One piece must serve as a pocket hammer's striking head, the moving jaw of its wire-cutting pliers and the lever that closes them. From the plier pivot (x toward the striking face, y up), it turns 18.6° on a 4.4 mm journal, between plates 9 mm apart. The fixed claw jaw's 9 mm radius hub fills the rear half, where its cutting blade also lies, from y = 8.8 to 21, with the edge 0.2 mm past x = 0; the jaw's gripping face is x = 0 up to y = 44, and its heel stops the open jaw 14 mm out at 179°. The handle's back edge is x = -12. A spring pushes with 8 N at (-18, -76). A locking crossbar, 3.2 mm wide, lies across the lever's outside at (-22.9, -106.5), and closing the lever a further 0.6° must free it. The hand squeezes with 300 N, 110 mm below the pivot. The struck flat is at least 15 mm across. Outdoor use; 60,000 a year.

I cast this in 420 stainless by the lost-wax process, because a round poll, a toothed mouth and a curved lever would otherwise mean milling from three directions. It is hardened to 50 HRC. The sides that run between the plates are cast 0.3 mm full and ground to thickness after hardening, because a casting alone cannot hold the 0.025 mm of play on each side. The lap is milled, the pivot hole reamed and the cutting edge ground.

The poll is 20 mm across and 11 mm long, with a 1.2 mm edge radius that leaves 17.6 mm flat. Behind it the neck narrows to 12 mm in height. The body is 8.95 mm thick, so it swings freely between the plates.

The lever narrows from about 8.5 mm deep at the head to about 5.3 mm lower down. There 300 N at 41 mm gives about 330 MPa, far below yield at this hardness. Its outer edges are rounded 2 mm for the palm.

Near the tip a notch takes the crossbar behind a lip 0.5 mm high. The last 0.6° of closing moves the tip about 1.1 mm, enough to clear the lip.

CAD program (CadQuery, mm):

```python
"""Hammer jaw, as latched. The origin is the plier pivot, with +Z to the front.
The mouth, lap and bevel are drawn as on the fixed claw jaw, then turned over onto this one."""

from math import cos, radians, sin, tan
import cadquery as cq

JAW_T = 9
PLAY = 0.025
HUB_R, LAP_R, LAP_GAP, LAP_FILLET = 9, 9.5, 0.02, 0.5  # half-lap joint, whose faces run on into the cutter
HEEL_R, HEEL_ANGLE, OPENING = 14, 179, 18  # the claw jaw's heel stops the open lever
SQUEEZE = 0.6  # degrees that the latched lever can still close, to free the latch
HEAD_TOP, EDGE_R, LEVER_EDGE_R = 44, 0.7, 2
OVAL_Y, OVAL_A, OVAL_B = 27, 3.6, 6.7
OVAL_TEETH, OVAL_STEP, TOOTH_H = 9, 17, 0.6
SERRATIONS, SERRATION_PITCH, SERRATION_H = 7, 1.3, 0.35
CUTTER_FROM, CUTTER_TO, CUTTER_ANGLE, RELIEF_X, RELIEF_TO, RELIEF_W = 8.8, 21.5, 65, -2.3, 23, 10
BYPASS, BLADE_LIP = 0.2, 0.6  # each edge passes the middle, so that wire is sheared before the flats meet
POLL_Y, POLL_D, POLL_FROM, POLL_TO = 34, 20, 28, 39
POLL_EDGE_R, FLARE_FROM = 1.2, (23.5, 3.3)
WAIST = [(15.3, 15), (16, 11.8), (18.5, 8.2), (23, 6), (POLL_FROM, 8.5)]  # x and radius of the neck
CHEEK = [(15.9, 22), (14.7, 17), (13.3, 9), (11.7, 0), (7.5, -9)]
LEVER_ROOT = (-5, -13.5)
LEVER_BACK = [(-16.6, -8.3), (-20.5, -15), (-23.3, -23), (-24.7, -36), (-23.7, -53), (-22.9, -69), (-23.9, -85), (-25, -100)]
LEVER_TIP = [(-21.6, -110.6), (-20, -111.5), (-18.7, -110)]
SPRING_SEAT = (-18, -76)
LEVER_BELLY = [(-19, -100), (-18.7, -88), SPRING_SEAT, (-17.1, -60), (-16.8, -42), (-15.4, -26), (-12, -17.5)]
AXLE_AT = (-1, -108)
PIVOT_D = 4.5
LATCH_W = 3.2
LATCH_REACH = 22
LATCH_TILT = 4
LEDGE = 2.5
LIP = 0.5
CUTTER_W = JAW_T / 2 / tan(radians(CUTTER_ANGLE))
LATCH_PLACE = cq.Location((*AXLE_AT, 0), (0, 0, 1), -LATCH_TILT)


def polar(r, angle):
    return (r * cos(radians(angle)), r * sin(radians(angle)))


def cutter_bevel():
    """The wedge that is ground off the claw jaw's blade; the edge lies in the face of the lap."""
    return (
        cq.Workplane("XZ", origin=(0, CUTTER_FROM, 0))
        .polyline([(BYPASS - 2 * CUTTER_W, -JAW_T), (HUB_R, -JAW_T), (HUB_R, JAW_T), (BYPASS + 2 * CUTTER_W, JAW_T)])
        .close()
        .extrude(CUTTER_FROM - CUTTER_TO)
    )


def lap():
    """The claw jaw's recesses for the other jaw's hub and blade."""
    floor = -LAP_GAP / 2
    hub = cq.Workplane(origin=(0, 0, floor)).circle(LAP_R).extrude(JAW_T).edges("<Z").fillet(LAP_FILLET)
    blade = (
        cq.Workplane(origin=(RELIEF_X + RELIEF_W / 2, RELIEF_TO / 2, floor))
        .slot2D(RELIEF_TO + RELIEF_W, RELIEF_W, 90)
        .extrude(JAW_T)
        .edges("<Z")
        .fillet(LAP_FILLET)
    )
    return hub.union(blade)


def mouth():
    """What is taken from the claw jaw's gripping face: toothed hollow and serrations."""
    teeth = []
    for i in range(2 * OVAL_TEETH + 1):
        c, s = polar(1, i * OVAL_STEP / 2)
        h = TOOTH_H * (i % 2)
        teeth.append((-(OVAL_A - h) * s, OVAL_Y + (OVAL_B - h) * c))
    return (
        cq.Workplane(origin=(0, 0, -JAW_T))
        .polyline([*teeth, (1, teeth[-1][1]), (1, teeth[0][1])])
        .close()
        .pushPoints([(0, HEAD_TOP - SERRATION_PITCH * (i + 1)) for i in range(SERRATIONS)])
        .polygon(4, 2 * SERRATION_H)
        .extrude(2 * JAW_T)
    )


def onto_hammer_jaw(shape):
    return shape.rotate((0, 0, 0), (0, 1, 0), 180).rotate((0, 0, 0), (0, 0, 1), -SQUEEZE)


shoulder, tip = polar(HEEL_R, HEEL_ANGLE + OPENING), polar(HEAD_TOP, 90 - SQUEEZE)
half, r = LATCH_W / 2, POLL_D / 2
ledge = half + (LATCH_REACH + LEDGE) * radians(SQUEEZE)  # the latch lies under this ledge, behind a low lip
notch = [
    (LATCH_PLACE * cq.Location((-LATCH_REACH - u, v, 0))).toTuple()[0][:2]
    for u, v in [(LEDGE, ledge), (0, ledge), (0, -half - 0.2), (LIP, -half - 0.2 - LIP)]
]
root = (LEVER_BACK[0][0] - shoulder[0], LEVER_BACK[0][1] - shoulder[1])
end = (notch[0][0] - LEVER_BACK[-1][0], notch[0][1] - LEVER_BACK[-1][1])

bottom, thickness = -(JAW_T / 2 - PLAY), JAW_T - 2 * PLAY
jaw = (
    cq.Workplane(origin=(0, 0, bottom))
    .moveTo(*tip)
    .lineTo(0, 0)
    .lineTo(*shoulder)
    .lineTo(*LEVER_BACK[0])
    .spline(LEVER_BACK[1:], tangents=[root, end], includeCurrent=True)
    .lineTo(*notch[0])
    .lineTo(*notch[1])
    .lineTo(*notch[2])
    .lineTo(*notch[3])
    .spline(LEVER_TIP, includeCurrent=True)
    .spline(LEVER_BELLY, includeCurrent=True)
    .lineTo(*LEVER_ROOT)
    .lineTo(*CHEEK[-1])
    .spline(CHEEK[-2::-1], includeCurrent=True)
    .lineTo(POLL_FROM, CHEEK[0][1])
    .lineTo(POLL_FROM, HEAD_TOP)
    .close()
    .extrude(thickness)
)
hub = cq.Workplane(origin=(0, 0, bottom)).circle(HUB_R).extrude(thickness)
# the metal past the middle from which a cutting edge is ground
blade_lip = (
    cq.Workplane(origin=(0, CUTTER_TO / 2, bottom))
    .rect(2 * BLADE_LIP, CUTTER_TO)
    .extrude(thickness)
    .rotate((0, 0, 0), (0, 0, 1), -SQUEEZE)
)
jaw = jaw.union(hub).union(blade_lip)

# the lever's back, from the heel to the notch
lever_back = cq.selectors.BoxSelector((-16, -8, -JAW_T), (-14, -5, JAW_T)) + cq.selectors.BoxSelector(
    (-26, -103, -JAW_T), (-20, -20, JAW_T)
)
jaw = jaw.faces("|Z").edges(lever_back).fillet(LEVER_EDGE_R)
# the top of the head and the cheek
head = cq.selectors.BoxSelector((10, 0, -JAW_T), (15, HEAD_TOP + 1, JAW_T))
jaw = jaw.faces("|Z").edges(head).fillet(EDGE_R)

neck = (
    cq.Workplane(origin=(0, POLL_Y, 0))
    .moveTo(*WAIST[0])
    .spline(WAIST[1:], includeCurrent=True)
    .lineTo(POLL_TO, r)
    .lineTo(POLL_TO, WAIST[0][1])
    .close()
    .revolve(360, (0, 0), (1, 0))
)
poll = (
    cq.Workplane(origin=(0, POLL_Y, 0))
    .polyline([(FLARE_FROM[0], 0), FLARE_FROM, (POLL_FROM, r), (POLL_TO, r), (POLL_TO, 0)])
    .close()
    .revolve(360, (0, 0), (1, 0))
)
poll = poll.edges(cq.selectors.NearestToPointSelector((POLL_FROM, POLL_Y, 0))).fillet(EDGE_R)
poll = poll.edges(">X").fillet(POLL_EDGE_R)
jaw = jaw.cut(neck).union(poll)

jaw = jaw.cut(onto_hammer_jaw(mouth()))
jaw = jaw.cut(onto_hammer_jaw(cutter_bevel())).cut(onto_hammer_jaw(lap()))
jaw = jaw.cut(cq.Workplane(origin=(0, 0, -JAW_T)).circle(PIVOT_D / 2).extrude(2 * JAW_T))

result = jaw
```
